A vacuum chamber's end wall, a stainless plate 20 thick, is stiffened by a grid of box ribs on its air side. The level ribs have caps that run through. This part closes an upright rib between two of them.

- It lies on the backs of two webs, each 12 thick and 445 high, which measure 235 over their outer faces.
- The level caps, 15 thick and flush with it, leave 1350 mm between their edges.
- Props stand 37 beyond the webs' backs.
- The rib holds 0.101 MPa on a wall 1360 wide, over a span of 4500. Count it as resting freely at both ends, without help from the level ribs.
- Stress at most 137 MPa.
- Hall air outside; the wall is baked at 100 °C.
- Twelve pieces a year.

Air pressure bends the wall inward, so the cap is the compressed flange of the rib, and its thickness sets the rib's strength. The bending moment is 0.101 x 1360 x 4500² / 8 = 348 kN m. With a cap of 245 x 15, the webs and the wall plate, the section modulus is 3.03 million mm³, which gives 115 MPa. A cap of 10 would bring it to 137, right at the limit, with nothing left for the welds at its ends.

The width of 245 stands 5 over each web, a ledge for the fillet weld along the outside. Between the webs 211 are free, only 14 times the thickness, so the cap won't buckle there.

It is welded to the level caps at both ends, to lead the force straight through the crossing. At the full 1350 it would have no play to go in, and square ends could be welded from outside only, so a seam 5 deep would carry 115 x 15 / 5 = 345 MPa, against 137 allowed. So it is 1344 long, which leaves a root gap of 3 at each end, and both ends are bevelled by 45° from the outer face, down to a root face of 2 that the first run melts through. The welds then go through the full 15, and carry no more than the cap's own 115 MPa.

It is a rectangle, laser-cut from 304L plate like the parts it is welded to, then bevelled at its ends, and painted with the wall.

CAD program (FreeCAD, mm):

```python
"""Upright rib cap."""

import FreeCAD as App
import Part
from FreeCAD import Vector

RIB_W = 245
RIB_CAP = 15
RIB_Z = 1595
ROOT_GAP, ROOT_FACE = 3, 2  # for the welds to the level caps, which are made from outside

length = RIB_Z - RIB_W - 2 * ROOT_GAP
foot, top = length / 2, length / 2 - (RIB_CAP - ROOT_FACE)  # the ends are bevelled by 45 degrees
side = [(-foot, 0), (foot, 0), (foot, ROOT_FACE), (top, RIB_CAP), (-top, RIB_CAP), (-foot, ROOT_FACE)]
outline = Part.makePolygon([Vector(-RIB_W / 2, y, z) for y, z in side + side[:1]])
result = Part.Face(outline).extrude(Vector(RIB_W, 0, 0))
Part.show(result)
```
